The middle of a fan's front guard needs a cover: it is the first thing a buyer sees, and it hides where the wires bend back. Distances are back from the front of the wires.

- Behind it is a steel plate, 120 mm across and 1 mm thick, with its front face 1.4 mm back.
- Wires of 1.4 mm lie on the plate from 51 mm radius outward. Further in, the plate is bare, as far as a 44 mm hole in its middle. The nut that holds the blades spins 9 mm behind this hole, so the cover must keep fingers out of it.
- The plate has three 3.2 mm holes at 30 mm radius, 120° apart, one at the top. Screws of 2.9 × 9.5 mm come through them from behind.
- Plate and wire bends must be out of sight from the front, and no fastener may show.
- It must take knocks in cleaning and carrying. Dry rooms.
- 300,000 a year.

To hide a 120 mm plate the badge is 122 mm across. Its rim rests on the wires, outside their bends. It has no opening, so it also closes the hole in the plate.

It is moulded in ABS, which is tough and comes out of the mould glossy, so it needs no paint. The skin is 2 mm thick and rises as a dome to 16 mm, because a curved skin resists a knock better than a flat one. The edge is upright for 2 mm, with a rounded shoulder of 3 mm radius above it.

Three 6 mm bosses stand behind the dome at 30 mm radius. They reach 1.4 mm past the rim, through the space inside the wire bends, and touch the plate. The screws therefore pull boss against steel and do not bend the dome. Each boss has a cored hole deep enough for the 8.5 mm of screw that passes the plate. The coring limits sink marks on the front, though a wall about as thick as the skin may still show a little.

CAD program (CadQuery, mm):

```python
"""Badge. Z = 0 is the front of the wires; Z points forward, so the plate is at -1.4. Y is up."""

from math import atan2, hypot, radians, tan
import cadquery as cq

DRAFT = 0.6
PILOT_S = 2.3
RIB_D = 1.4
BADGE_R, BADGE_EDGE, BADGE_H, BADGE_SCREW_R = 61, 4, 16, 30
SLOPE = tan(radians(DRAFT))


def turned(*profile):
    """A solid of revolution about Z through (radius, z) corners."""
    return cq.Workplane("XZ").polyline(profile).close().revolve(360, (0, 0, 0), (0, 1, 0))


def boss(d, root, tip):
    """A drafted boss or core pin, d across at its tip."""
    return turned((0, root), (d / 2 + SLOPE * abs(tip - root), root), (d / 2, tip), (0, tip))


def pilot(d, mouth, floor):
    """A cored hole for a thread-forming screw, d across where the screw grips."""
    return boss(d - 2 * SLOPE * (abs(floor - mouth) - 4), mouth, floor)


def badge_body(inset=0):
    top = BADGE_H - inset
    edge_r, edge_z = BADGE_R - 0.1 - inset, BADGE_EDGE - inset * 0.6
    # the crown is level at the axis, so its centre lies on Z
    half_angle = atan2(top - edge_z, edge_r)
    half_chord = hypot(edge_r, top - edge_z) / 2
    crown_mid = (half_chord, top - half_chord * tan(half_angle / 2))
    return (
        cq.Workplane("XZ")
        .moveTo(0, 0)
        .lineTo(BADGE_R - inset, 0)
        .lineTo(edge_r, edge_z)
        .threePointArc(crown_mid, (0, top))
        .close()
        .revolve(360, (0, 0, 0), (0, 1, 0))
        .edges(cq.selectors.NearestToPointSelector((0, 0, edge_z)))
        .fillet(3 - inset)
    )


screws = cq.Workplane("XY").polarArray(BADGE_SCREW_R, 90, 360, 3)
screw_boss = boss(6, 12, -RIB_D).val()
screw_pilot = pilot(PILOT_S, -RIB_D, 10).val()

result = (
    badge_body()
    .cut(badge_body(2))
    .union(screws.eachpoint(lambda loc: screw_boss.moved(loc)))
    .cut(screws.eachpoint(lambda loc: screw_pilot.moved(loc)))
)
```
